Closed round a handlebar grip, this is the hand of a show figure, with fingers that read as a fist. Datum is the wrist's ball centre; "out" is along the arm.

The wrist's socket is a 40 mm cylinder that ends 24 mm out, with M4 threads on both sides at 17 mm. From the other side a 19.05 mm rod comes to the ball and tilts up to 23° any way. The grip is a tube, 28.6 mm outside, 22.3 mm inside for a 22.2 mm handlebar, and 92 mm long, lying across the arm, 58 mm out and 3 mm towards the palm. It has M3 threads 18 mm each side of its middle, facing 41° from the arm's direction towards the back of the hand, and 10 mm each side, facing 63° towards the palm. On the back of the hand, 17 mm of tube must stay free at each end for clamp screws. A guest may pull at the grip with 100 N. Six a year.

Such a shape at six a year is a powder-printed PA12 part, sanded and painted.

The palm is a block 57 mm wide and 52 mm deep, which leaves the tube's ends free. A 40.4 mm bore takes the socket, and two side holes let M4 screws lock it. The block reaches 22 mm behind the ball. There the tilted rod's edge is 22 × tan 23° + 9.5/cos 23° = 19.7 mm off the axis, just inside the bore's 20.2.

The fingers are a bent band, 72 mm wide and 5 mm thick, that passes 8 mm outside the tube. Four short posts bridge that gap and carry M3 screws into the tube's threads, so the whole pull reaches the palm through posts and band; the palm itself stands 5.4 mm clear of the tube. Where the band grows out of the back of the hand, 100 N at the tube's middle has a lever of at most 26 mm: 2.6 N m on a section of 57 × 5 mm, or 11 MPa, where PA12 bears about 45. On the band's outside, four ribs on one leg of the bend and two on the other draw the fingers. Two 3.4 mm holes run across the ribs for tie rods at knuckles and tips.

CAD program (FreeCAD, mm):

```python
"""Hand. The origin is the wrist's ball centre; out along the arm is -z, and the palm faces +y."""

import math
import FreeCAD as App
import Part
from FreeCAD import Vector

WALL = 2.5
EDGE_R = 1.5
M3_CLEAR = 3.4
M4_CLEAR = 4.5
SOCKET_D = 40
SOCKET_L = 24
SOCKET_LOCK_Z = 17
HAND_W, HAND_H, HAND_BALL, KNUCKLE_L = 57, 52, 22, 91
FINGERS_W, FINGERS_T, FINGERS_R, FINGER_ANGLES, FINGERS_END = 72, 5, 27.3, (41, -63), 18
FINGER_RIB, FINGER_RIBS, THUMB_RIBS = (9, 3), (-27, -9, 9, 27), (-30, 30)
FINGER_PINS = [(FINGERS_R + 1, -14), (FINGERS_R - FINGERS_T / 2, FINGERS_END)]  # tie rods at the knuckles and the tips: out from the grip, and along the fingers
FINGER_LUG = 6.5
GRIP_AT = (80, -3)
GRIP_D = 28.575
GRIP_SCREWS = [(x, FINGER_ANGLES[0]) for x in (-18, 18)] + [(x, FINGER_ANGLES[1]) for x in (-10, 10)]
GRIP_SCREW_R = FINGERS_R + 0.9  # seats of the M3x16 screws' heads: the tips stay 1 short of the tube's 22.3 bore
FAR = 500


def polar(r, angle):
    return (r * math.cos(math.radians(angle)), r * math.sin(math.radians(angle)))


def pad(points, start, end):
    """Extrudes a side outline of (y, z) points along x, from start to end."""
    corners = [Vector(start, y, z) for y, z in points]
    return Part.Face(Part.makePolygon(corners + corners[:1])).extrude(Vector(end - start, 0, 0))


def rod(spot, d, start=-FAR, end=FAR):
    """A cylinder along x at a point (y, z), from start to end."""
    return Part.makeCylinder(d / 2, end - start, Vector(start, *spot), Vector(1, 0, 0))


def limb_blank(points, width):
    """A side outline, extruded to the limb's width, with its two rims rounded."""
    blank = pad(points, -width / 2, width / 2)
    rims = [e for e in blank.Edges if abs(abs(e.CenterOfMass.x) - width / 2) < 1e-6]
    return blank.makeFillet(EDGE_R, rims)


GRIP_CENTRE = (-GRIP_AT[1], HAND_BALL - GRIP_AT[0])


def round_grip(angle, out, along=0):
    """A point (y, z) of the hand: out from the grip's axis at an angle above the arm's direction, then along the fingers."""
    (l0, h0), (l1, h1) = polar(out, angle), polar(along, angle - 90)
    return (GRIP_CENTRE[0] - h0 - h1, GRIP_CENTRE[1] - l0 - l1)


def fingers(inner, outer, start, end):
    """The side outline of a band that follows the bent fingers."""
    a, b = FINGER_ANGLES
    bend = lambda r: round_grip(a, r, r * math.tan(math.radians(a - b) / 2))
    return [round_grip(a, outer, start), bend(outer), round_grip(b, outer, end), round_grip(b, inner, end), bend(inner), round_grip(a, inner, start)]


FINGER_PIN_HOLES = [round_grip(angle, *place) for angle, place in zip(FINGER_ANGLES, FINGER_PINS)]

h, inner = HAND_H / 2, FINGERS_R - FINGERS_T
hand = limb_blank([(h, HAND_BALL), (-h, HAND_BALL), (-h, HAND_BALL - KNUCKLE_L), (-18, HAND_BALL - KNUCKLE_L - 4), (-16, -48), (0, -35), (h, -30)], HAND_W)
hand = hand.fuse(pad(fingers(inner, FINGERS_R, -16, FINGERS_END), -FINGERS_W / 2, FINGERS_W / 2))

# the lugs are turned to keep their seams inside the fingers
for ribs, angle, run, pin, turn in zip((FINGER_RIBS, THUMB_RIBS), FINGER_ANGLES, ((-15, 27), (-27, FINGERS_END - 1)), FINGER_PIN_HOLES, (-90, 180)):
    rib = [round_grip(angle, FINGERS_R - 1, run[0]), round_grip(angle, FINGERS_R + FINGER_RIB[1], run[0] + 3), round_grip(angle, FINGERS_R + FINGER_RIB[1], run[1] - 3), round_grip(angle, FINGERS_R - 1, run[1])]
    for x in ribs:
        start, end = x - FINGER_RIB[0] / 2, x + FINGER_RIB[0] / 2
        hand = hand.fuse(pad(rib, start, end))
        # the outer lugs reach the sides of the fingers
        if x == ribs[0]:
            start = -FINGERS_W / 2
        if x == ribs[-1]:
            end = FINGERS_W / 2
        lug = rod(pin, FINGER_LUG, start, end)
        lug.rotate(Vector(0, *pin), Vector(1, 0, 0), turn)
        hand = hand.fuse(lug)

seats = [(Vector(x, *GRIP_CENTRE), Vector(0, *polar(-1, 90 - angle))) for x, angle in GRIP_SCREWS]
for centre, way in seats:
    hand = hand.fuse(Part.makeCylinder(4.5, FINGERS_R - 1, centre, way))
    hand = hand.fuse(Part.makeCylinder(3.5, GRIP_SCREW_R, centre, way))
hand = hand.removeSplitter()

for pin in FINGER_PIN_HOLES:
    hand = hand.cut(rod(pin, M3_CLEAR))
for centre, way in seats:
    hand = hand.cut(Part.makeCylinder(M3_CLEAR / 2, FINGERS_R + 5, centre, way))
hand = hand.cut(rod(GRIP_CENTRE, GRIP_D + 0.3))
hand = hand.cut(Part.makeCylinder((SOCKET_D + 0.4) / 2, FAR + SOCKET_L, Vector(0, 0, -SOCKET_L)))

w, d = HAND_W - 2 * WALL, HAND_H - 2 * WALL
bottom, top = -SOCKET_LOCK_Z / 2, HAND_BALL - WALL
hollow = Part.makeBox(w, d, top - bottom, Vector(-w / 2, -d / 2, bottom))
hollow = hollow.makeFillet(2, [e for e in hollow.Edges if e.BoundBox.ZLength > 1])
hand = hand.cut(hollow)
hand = hand.cut(rod((0, -SOCKET_LOCK_Z), M4_CLEAR))

result = hand.removeSplitter()
Part.show(result)
```
